One part must turn a piston's stroke into the motion of three gripper jaws at 0°, 120° and 240°. Datum: the point where the axis meets the jaws' deck, jaws closed.
- Each jaw has a T-slot leaning 35° from the axis, inward as it rises. Square to that slant from the datum, its lips lie from 10.2 to 16.25 mm and its roof at 21.35. Neck 8.4 mm, head 16.2 mm wide; lip roots have 0.5 mm radii.
- Stroke 18.5 mm upward, opening. The ceiling is at z = 29.3.
- Well in the deck: floor z = −7.5, 32 mm across, with three arms 18 mm wide to radius 37.
- Guide bush: 25 mm bore, z = −19.5 to −7.5, with a rod seal below.
- Piston seat at z = −46.5: M10 bolt, 3 mm pin at radius 8.5, 0°.
- 5,640 N closing, 5,970 N opening; at worst one jaw takes all, 6,500 N sideways.
- A million cycles between greasings; 300 a year.

Sliding under load for a million cycles between greasings asks for a hard skin on a tough core: 16MnCr5, turned, milled to three hooks, case-hardened, ground on stem and hooks, then nickel plated.

Stem and hooks are one piece, so no joint lies between them. Each hook is a T, 16 mm wide and 5 mm thick on a 7 mm web. It has 0.05 mm of play at each bearing face and 0.1 mm at each flank, and the flanks steady the head. The web's corners have 0.5 mm radii against fatigue. A 0.6 mm chamfer under the hook clears the radii at the roots of the jaw's lips.

The head reaches from z = −7 to 10. That leaves 0.5 mm over the well's floor at rest and 0.8 mm under the ceiling when raised. Below it a narrow relief lets the grinding wheel run out. The stem's end is tapped M10 beside the hole for the pin.

The model, in CadQuery:

```python
"""Wedge."""

from math import cos, hypot, radians, sin
import cadquery as cq

JAW_ANGLES = (0, 120, 240)
CAP_H = 16.5
BARREL_H = 32.5
FLANGE_H = 16.5
BODY_H = BARREL_H + FLANGE_H
DECK_Z = CAP_H + BODY_H  # the body's top face, on which the jaws slide
LOBE_D = 180
SMALL_LEAD = 0.3
THREADS = {"M3": (3, 0.5, 2.5), "M5": (5, 0.8, 4.2), "M6": (6, 1, 5), "M8": (8, 1.25, 6.8), "M10": (10, 1.5, 8.5),
           "G1/8": (9.728, 0.907, 8.8), "G1/4": (13.157, 1.337, 11.8)}
STEM_BORE = 25
STEM_PLAY = 0.05
SPIGOT_H = 5
STEM_SEAT_DEPTH = 2.5
KEY_PIN_D = 3
KEY_PIN_L = 8
KEY_PIN_R = 8.5
KEY_PIN_DEPTH = 3
BOLT_THREAD = 16
PISTON_Z = CAP_H + SPIGOT_H
WEDGE_ANGLE = 35
WEDGE_D, WEDGE_LOW, WEDGE_HIGH, WEDGE_FILLET, WEDGE_UNDERCUT = 62, -7, 10, 5.5, 0.3
ARM_R, ARM_LEAD = 30, 1
HOOK_W = 16
HOOK_WEB = 7
HOOK_RADIUS = 0.5
HOOK_ROOT = 9.6
HOOK_UNDER = 16.3
HOOK_TOP = 21.3
HOOK_EDGE = 0.6  # chamfer under each hook, clear of the radii at the roots of the jaw's lips
STEM_END = PISTON_Z - STEM_SEAT_DEPTH - DECK_Z
STEM_LEAD, STEM_RELIEF_D, STEM_RELIEF_W = (0.5, 1), 24.2, 1.3


def polar(r, angle, across=0):
    a = radians(angle)
    return r * cos(a) - across * sin(a), r * sin(a) + across * cos(a)


def drill_depth(thread, depth):
    return round(depth + 1.5 * THREADS[thread][1] + 0.05, 1)


def slanted_bar(angle, y_from, y_to, low, high, radius=0):
    """A bar along the slant, between two distances across the jaw and two from the slant's origin."""
    slant = radians(WEDGE_ANGLE)
    plane = cq.Plane(origin=(0, 0, 0), xDir=(0, 1, 0), normal=(sin(slant), 0, -cos(slant)))
    bar = (
        cq.Workplane(plane)
        .moveTo((y_from + y_to) / 2, (low + high) / 2)
        .rect(abs(y_to - y_from), high - low)
        .extrude(LOBE_D / 2, both=True)
    )
    if radius:
        bar = bar.edges(cq.selectors.ParallelDirSelector(plane.zDir)).fillet(radius)
    return bar.rotate((0, 0, 0), (0, 0, 1), angle)


def wedge_arms(z, height):
    """Three arms; their chamfered tips lead the jaws on."""
    points = []
    for angle in JAW_ANGLES:
        points += [
            polar(ARM_R - ARM_LEAD, angle, -HOOK_W / 2),
            polar(ARM_R, angle, ARM_LEAD - HOOK_W / 2),
            polar(ARM_R, angle, HOOK_W / 2 - ARM_LEAD),
            polar(ARM_R - ARM_LEAD, angle, HOOK_W / 2),
            polar(HOOK_W / 2 / sin(radians(60)), angle + 60),
        ]
    return (
        cq.Workplane("XY", origin=(0, 0, z))
        .polyline(points)
        .close()
        .extrude(height)
        .edges("|Z")
        .filter(lambda e: hypot(e.Center().x, e.Center().y) < ARM_R / 2)
        .fillet(WEDGE_FILLET)
    )


# Stem and three T-shaped hooks; z = 0 is level with the deck when the jaws are closed
stem = (STEM_BORE - STEM_PLAY) / 2
wedge = (
    cq.Workplane("XZ")
    .polyline([(0, STEM_END), (stem - STEM_LEAD[0], STEM_END), (stem, STEM_END + STEM_LEAD[1]), (stem, WEDGE_LOW - STEM_RELIEF_W),
               (STEM_RELIEF_D / 2, WEDGE_LOW - STEM_RELIEF_W), (STEM_RELIEF_D / 2, WEDGE_LOW), (WEDGE_D / 2, WEDGE_LOW),
               (WEDGE_D / 2, WEDGE_HIGH), (0, WEDGE_HIGH)])
    .close()
    .revolve(360, (0, 0, 0), (0, 1, 0))
)

arms_z = WEDGE_LOW - WEDGE_UNDERCUT
arms_h = WEDGE_HIGH - WEDGE_LOW + WEDGE_UNDERCUT
around_arms = (
    cq.Workplane("XY", origin=(0, 0, arms_z))
    .circle(WEDGE_D)
    .extrude(arms_h)
    .cut(wedge_arms(arms_z, arms_h))
)
wedge = wedge.cut(around_arms)

for angle in JAW_ANGLES:
    wedge = wedge.cut(slanted_bar(angle, -HOOK_W, HOOK_W, HOOK_TOP, WEDGE_D))
    for s in (-1, 1):
        wedge = wedge.cut(slanted_bar(angle, s * HOOK_WEB / 2, s * HOOK_W, HOOK_ROOT, HOOK_UNDER, HOOK_RADIUS))

# The outer edges under the hooks, by their midpoints
mid_z = (WEDGE_LOW + WEDGE_HIGH) / 2
mid_r = (HOOK_UNDER - mid_z * sin(radians(WEDGE_ANGLE))) / cos(radians(WEDGE_ANGLE))
corners = [polar(mid_r, angle, s * HOOK_W / 2) for angle in JAW_ANGLES for s in (-1, 1)]
hook_edges = [wedge.edges(cq.selectors.NearestToPointSelector((x, y, mid_z))).val() for x, y in corners]
wedge = wedge.newObject(hook_edges).chamfer(HOOK_EDGE)

# Bolt thread and key pin hole, from below
stem_end = cq.Workplane("XY", origin=(0, 0, STEM_END))
wedge = (
    wedge
    .cut(stem_end.circle(THREADS["M10"][0] / 2).extrude(BOLT_THREAD))
    .cut(stem_end.circle(THREADS["M10"][2] / 2).extrude(drill_depth("M10", BOLT_THREAD)))
    .cut(stem_end.moveTo(KEY_PIN_R, 0).circle(KEY_PIN_D / 2).extrude(KEY_PIN_L - KEY_PIN_DEPTH))
    .faces("<Z")
    .edges(cq.selectors.RadiusNthSelector(0))
    .chamfer(SMALL_LEAD)
)

result = wedge
```
